A cable must pass down through a gear shaft that spins at up to about 3,600 rpm. Please design the lining that keeps them apart; it turns slowly with the gear's output, in the last joint of a robot arm. 40 a year.

Measure from the tool flange's lower face. The flange has a recess 20 mm across and 4 mm deep, and above it a 13 mm bore, which ends 16 mm up. The gripper, bolted on from below, covers the recess except for a 12.5 mm hole. The spinning shaft has a 14 mm bore and runs from 17 to 60.5 mm up. A slip ring ends on the axis at 63 mm; from it hangs the cable, 4 mm thick.

There are open wafers underneath, so no metal dust and no grease.

If the cable touches, it should touch something smooth and slow. Acetal slides dry, sheds little and turns well, so the sleeve is turned from rod.

In the flange the tube is 12.85 mm outside, which slides into the 13 mm bore. From 16 mm up to its end it is 12 mm outside, which leaves 1 mm to the spinning shaft all round while the sleeve stands upright. The 10 mm bore leaves a wall of 1.4 mm in the flange and 1 mm above it, and 3 mm of air round the cable. Both ends of the bore are chamfered.

A collar, 19.5 mm across and 3.8 mm thick, fits into the recess. The gripper shuts it in with 0.2 mm of play, so no screws are needed.

The tube is thinner up there because the sleeve can lean. The collar's play, 0.2 mm over the 18.9 mm between its chamfers, moves the tube's end 0.46 mm aside, 43 mm above the flange's bore; the play in that bore adds 0.08 mm. A tube of 12.85 mm right up to its end would have only 0.575 mm to the shaft. The lean would use 0.53 mm of that, and a collar or recess only 0.05 mm off would let the tube rub on the spinning shaft, above the wafers. With 12 mm there is 1 mm, and the flange's bore lets the end move 0.64 mm at most, so 0.36 mm is left even then.

The step has a 0.3 mm chamfer, which leads the tube into the flange's bore. Both chamfers at the tube's end are 0.3 mm too, as two of 0.5 mm would bring the 1 mm wall to a sharp edge.

The tube reaches 55 mm above the collar, to 59 mm. That stays 4 mm clear of the slip ring, but leaves the shaft's last 1.5 mm unlined; there the cable still hangs on the axis, 5 mm from the bore.

The part in build123d (millimetres):

```python
"""Twist sleeve."""

import math
from collections import namedtuple
from build123d import *

CUT = Mode.SUBTRACT
CLEAR = {2: 2.4, 3: 3.4, 4: 4.5, 5: 5.5, 6: 6.6, 8: 9, 10: 11, 12: 13.5}
DRILL_POINT, LEAD_IN = 140, 0.3  # two larger lead-ins would sharpen the slim tube's end
SLEEVE_PLAY = 0.15
Sleeve = namedtuple("Sleeve", "outside bore length collar thick screws")
TWIST_SLEEVE = Sleeve(13, 10, 55, 19.5, 3.8, [])  # the gripper shuts its collar in
SLIM_D, SLIM_FROM = 12, 12  # above the flange's bore, so that the tube clears the spinning shaft when it leans


def tan(angle):
    return math.tan(math.radians(angle))


def on(frame, points, z=0):
    """Places on a face, with z pointing out of it."""
    return [frame * Pos(x, y, z) for x, y in points]


HERE = Location()
FLIP = Rot(180, 0, 0)
FRONT = Rot(90, 0, 0)


def polygon(points):
    """Corners are (x, y) or (x, y, radius)."""
    corners = [p[:2] for p in points]
    if sum(a[0] * b[1] - b[0] * a[1] for a, b in zip(corners, corners[1:] + corners[:1])) < 0:
        corners.reverse()
    with BuildSketch() as outline:
        Polygon(*corners, align=None)
        for x, y, r in (p for p in points if len(p) == 3):
            fillet(outline.vertices().sort_by_distance((x, y, 0))[0], r)
    return outline.sketch


def chamfered(profile):
    """A lathe profile (r, z), in which corners given as (r, z, chamfer) are broken."""
    points = []
    for before, corner, after in zip(profile[-1:] + profile[:-1], profile, profile[1:] + profile[:1]):
        for other in (before, after) if len(corner) == 3 else ():
            share = corner[2] / math.dist(corner[:2], other[:2])
            points.append(tuple(a + (b - a) * share for a, b in zip(corner[:2], other[:2])))
        points += [corner] * (len(corner) == 2)
    return points


def turned(profile, mode=Mode.ADD, frame=HERE):
    return revolve(frame * FRONT * polygon(chamfered(profile)), Axis(frame.position, frame.z_axis.direction), mode=mode)


def sink(places, profile):
    """Cuts one round shape at each place."""
    with BuildPart() as cutter:
        turned([(0, profile[0][1]), *profile, (0, profile[-1][1])] if profile[-1][0] else [(0, profile[0][1]), *profile])
    add([place * cutter.part for place in places], mode=CUT)


def drill(places, d, depth, blind=False, point=DRILL_POINT):
    sink(places, [(d / 2, 0), (d / 2, -depth)] + [(0, -depth - d / 2 / tan(point / 2))] * blind)


def sleeve_profile(sleeve):
    """It turns with a gear's output, and keeps the cables off the fast hollow shaft; z = 0 is the face on which its collar bears."""
    outside, bore, collar = (sleeve.outside - SLEEVE_PLAY) / 2, sleeve.bore / 2, sleeve.collar / 2
    return [(bore, -sleeve.thick, 1), (collar, -sleeve.thick, 0.3), (collar, 0, 0.3), (outside, 0), (outside, SLIM_FROM, LEAD_IN), (SLIM_D / 2, SLIM_FROM),
            (SLIM_D / 2, sleeve.length, LEAD_IN), (bore, sleeve.length, LEAD_IN)]


sleeve = TWIST_SLEEVE

with BuildPart() as tube:
    turned(sleeve_profile(sleeve))
    if sleeve.screws:
        drill(on(FLIP, sleeve.screws, sleeve.thick), CLEAR[3], sleeve.thick)

result = tube.part
```
